Two long runners carry the hopper end of a table-top module of up to 0.45 kg, on a bare table or pressed onto studded baseplates. Each fills 112 mm of length and an 8 mm wide lane, and the next runner starts where it ends. Measured from its outer end, friction pins for 4.9 mm holes enter from the side 5.8 mm above the table. They come at 8, 96 and 104 mm on one runner and at 8, 80 and 88 mm on the other. On top, 9.6 mm above the table, a cross brick is pressed on at 20 mm, and a plate that joins the next runner at 100 and 108 mm. All studs are 4.9 mm across and 1.8 mm high, at 8 mm pitch, the first 4 mm from the end. A hand may add 10 N. Two runners are needed, once.

Both runners can be the same piece if it has a hole at every pitch. Thirteen pin holes lie between fourteen studs, which covers both sets of pins and all the pressed joints. The length is 111.8 mm, so neighbours don't jam end to end.

The underside is an open shell. Its walls stand 4.82 mm apart, with a row of small pins between them, and grip a 4.9 mm stud by 0.08 mm. Sleeves round the pin holes end 2.45 mm above the table and so clear the baseplate's 1.8 mm studs.

A press fit of 0.08 mm is finer than powder printing holds. The PA12 brick is therefore printed first; then its pin holes are reamed, and its studs and sockets milled. For two pieces that work costs far less than a mould.

The model, in FreeCAD:

```python
"""Brick 14."""

import FreeCAD as App
import Part
from FreeCAD import Vector

M = 8  # module: pitch of holes and studs
PLAY = 0.2  # between neighbouring elements
BEAM_T = M - PLAY
HOLE_D = 4.9  # system pin hole
CBORE_D, CBORE_H = 6.2, 0.8  # takes a pin's collar or lip
LEAD_IN = 0.3
HOLE_LEAD_IN = 0.5  # depth of the chamfer at a pin hole's mouth
SLEEVE_D = 6.9  # round a pin hole; this brick's sleeves are 0.2 smaller
BRICK_H = 9.6
BRICK_HOLE_Z = 5.8
STUD_D, STUD_H = 4.9, 1.8
STUD_GRIP = 0.08  # a stud is this much larger than the room between the walls, or between a wall and an underside pin
BAR_D = 3.2  # system bar; the bores of the hollow studs are 0.2 smaller
ROOF_T = 1.1


def row(count, start=0):
    """Centres of a straight row of holes, along x."""
    return [start + k * M for k in range(count)]


def turned(profile):
    """A solid of revolution about z from (radius, z) points."""
    points = [Vector(r, 0, z) for r, z in profile]
    face = Part.Face(Part.makePolygon(points + points[:1]))
    return face.revolve(Vector(0, 0, 0), Vector(0, 0, 1), 360)


def pin_hole(length=BEAM_T, d=HOLE_D):
    """The room of a pin hole about z = 0, counterbored and chamfered from both faces."""
    half, floor = length / 2, length / 2 - CBORE_H
    side = [(0, half), (CBORE_D / 2, half), (CBORE_D / 2, floor), (d / 2 + LEAD_IN, floor), (d / 2, floor - HOLE_LEAD_IN)]
    return turned(side + [(r, -z) for r, z in reversed(side)])


def studded(studs, height):
    """A brick or plate one stud wide, from x = 0: shell, underside pins and studs."""
    length, room = studs * M, STUD_D - STUD_GRIP
    wall = (BEAM_T - room) / 2
    shell = Part.makeBox(length - PLAY, BEAM_T, height, Vector(PLAY / 2, -BEAM_T / 2, 0))
    cavity = Part.makeBox(length - PLAY - 2 * wall, room, height - ROOF_T, Vector(PLAY / 2 + wall, -room / 2, 0))
    pin_h = min(height, BRICK_HOLE_Z) - ROOF_T
    pins = [Part.makeCylinder((M - room) / 2, pin_h, Vector(x, 0, 0)) for x in row(studs - 1, start=M)]
    # the pins may end below the roof; the sleeves then join them to the shell
    stud = Part.makeCylinder(STUD_D / 2, STUD_H)
    stud = stud.makeChamfer(LEAD_IN, [e for e in stud.Edges if e.BoundBox.ZMin > STUD_H - 0.01])
    tops = [stud.translated(Vector(x, 0, height)) for x in row(studs, start=M / 2)]
    return shell.cut(cavity).multiFuse(pins + tops)


def sleeve(x, z):
    """The material round a pin hole, up into the roof."""
    r, top = SLEEVE_D / 2 - 0.1, BRICK_H - ROOF_T / 2
    y = -STUD_D / 2
    left, right = Vector(x - r, y, z), Vector(x + r, y, z)
    top_left, top_right = Vector(x - r, y, top), Vector(x + r, y, top)
    wire = Part.Wire([
        Part.Arc(left, Vector(x, y, z - r), right).toShape(),
        Part.LineSegment(right, top_right).toShape(),
        Part.LineSegment(top_right, top_left).toShape(),
        Part.LineSegment(top_left, left).toShape(),
    ])
    return Part.Face(wire).extrude(Vector(0, STUD_D, 0))


studs = 14

holes = [(x, BRICK_HOLE_Z) for x in row(studs - 1, start=M)]
part = studded(studs, BRICK_H)
part = part.multiFuse([sleeve(x, z) for x, z in holes]).removeSplitter()

hole = pin_hole().rotated(Vector(0, 0, 0), Vector(1, 0, 0), 90)
part = part.cut([hole.translated(Vector(x, 0, z)) for x, z in holes])
part = part.cut([
    Part.makeCylinder((BAR_D - PLAY) / 2, STUD_H, Vector(x, 0, BRICK_H)) for x in row(studs, start=M / 2)
])

result = part.removeSplitter()
Part.show(result)
```
